- Four of these form the fork that holds and spins a fruit in a hand-cranked peeler, so 16,000 a year.
- They must bite into an apple's core, or spring apart to let in a peach stone 19 mm thick and close behind it.
- Datum: the back face of the fork's hub, on the fork's axis. Each root sits 4.4 mm from the axis in a hub 7 mm deep, in a hole made to suit.
- From the hub to 39 mm a central stem, 6.6 mm in diameter and fluted to suit, backs the tine against inward load and leaves it free outward.
- A blade swings past the empty fork: unsprung, stay within 10 mm of the axis and 75 mm of the datum.
- A fruit centred for the blade has its middle 66 mm from the datum.
- Pushing fruit on gives 25 N along each tine. The fork's torque is at most 0.39 N m.
- Fruit acid; no paint.

Letting a stone in decides the wire. At their narrowest, 59 mm from the hub's front, the tines stand 7 mm apart, so each must open 6 mm there. In 2 mm wire that gives 3 × 190,000 × 6 × 1 / 59² = 980 MPa. Stainless 301 spring wire takes that and stands fruit acid.

A straight 9 mm root fills the hub. The wire then leans in by 2° to lie in the stem's flute, and past the stem it bows out to 8.6 mm from the axis, closes in, and flares slightly at the tip. With the fruit centred, the narrow end lies at the middle of the stone, so the tines can't close behind it and that need is missed. For that the peach must go on 13 mm farther, until the stone lies in the bow. The grip in both places is to be tested, and so is how the blade peels a peach that far off centre. At 70 mm long the tine stays inside the blade's path.

A longer tine wouldn't cure the miss inside that path. A stone 19 mm thick is at least as long, so a centred one reaches 66 + 9.5 = 75.5 mm from the datum, past the 75 mm limit. A tine 4.5 mm longer would end just short of the limit, with its narrow end 5 mm past the stone's middle. There even a round stone is still 2 × √(9.5² − 5²) = 16 mm thick. So the lead engineer has to choose. Either peaches go on 13 mm farther and are peeled off centre, as this tine needs, or the fork grows by 13 mm, stem and all, and the blade's path moves out to clear tines that end at 83 mm.

At the bow the torque is 0.39 / (4 × 0.0076) = 13 N per tine, a light load on the 14 mm beyond the stem. That holds in an apple. Round a stone the tines stand clear of their flutes, and the torque bends them from the hub. With the narrow end on the stone, 10.5 mm from the axis, it is 0.39 / (4 × 0.0105) = 9.3 N per tine, and 9.3 × 59 / 0.785 = 700 MPa. At right angles to the 980 MPa from opening, that makes √(980² + 700²) = 1,200 MPa. The wire's tensile strength is about 1,700 MPa, so it takes this too. The tightest bends have a radius of 8 mm, four wire diameters, so the hard wire doesn't crack. A 0.6 mm chamfer makes the point.

The part in FreeCAD (millimetres):

```python
"""Tine. Runs along y from its root, and bows toward +x.

The origin is the root's centre, on the hub's back face; the fork's axis lies at x = -4.4.
"""

import math

import FreeCAD as App
import Part
from FreeCAD import Vector

TINE_D = 2
TINE_POINT = 0.6
TINE_PATH = [(9, -2, 30), (28, 30, 8), (2, -50, 20), (3, 42, 8), (1, 0, 0)]  # straight, then bend and its radius


def along_bend(start, way, bend, radius):
    """The point that a bend reaches from start, setting out along way."""
    chord = 2 * radius * math.sin(math.radians(abs(bend) / 2))
    chord_way = math.radians(way - bend / 2)
    return start + Vector(chord * math.cos(chord_way), chord * math.sin(chord_way), 0)


path = []
point = Vector(0, 0, 0)
way = 90  # degrees from +x
for straight, bend, radius in TINE_PATH:
    angle = math.radians(way)
    end = point + Vector(straight * math.cos(angle), straight * math.sin(angle), 0)
    path.append(Part.LineSegment(point, end).toShape())
    point = end
    if bend:
        middle = along_bend(point, way, bend / 2, radius)
        end = along_bend(point, way, bend, radius)
        path.append(Part.Arc(point, middle, end).toShape())
        point = end
        way -= bend

profile = Part.Wire(Part.Circle(Vector(0, 0, 0), Vector(0, 1, 0), TINE_D / 2).toShape())
tine = Part.Wire(path).makePipeShell([profile], True, False)
tip = max(tine.Faces, key=lambda face: face.CenterOfMass.y)
tine = tine.makeChamfer(TINE_POINT, tip.Edges)

result = tine
Part.show(result)
```
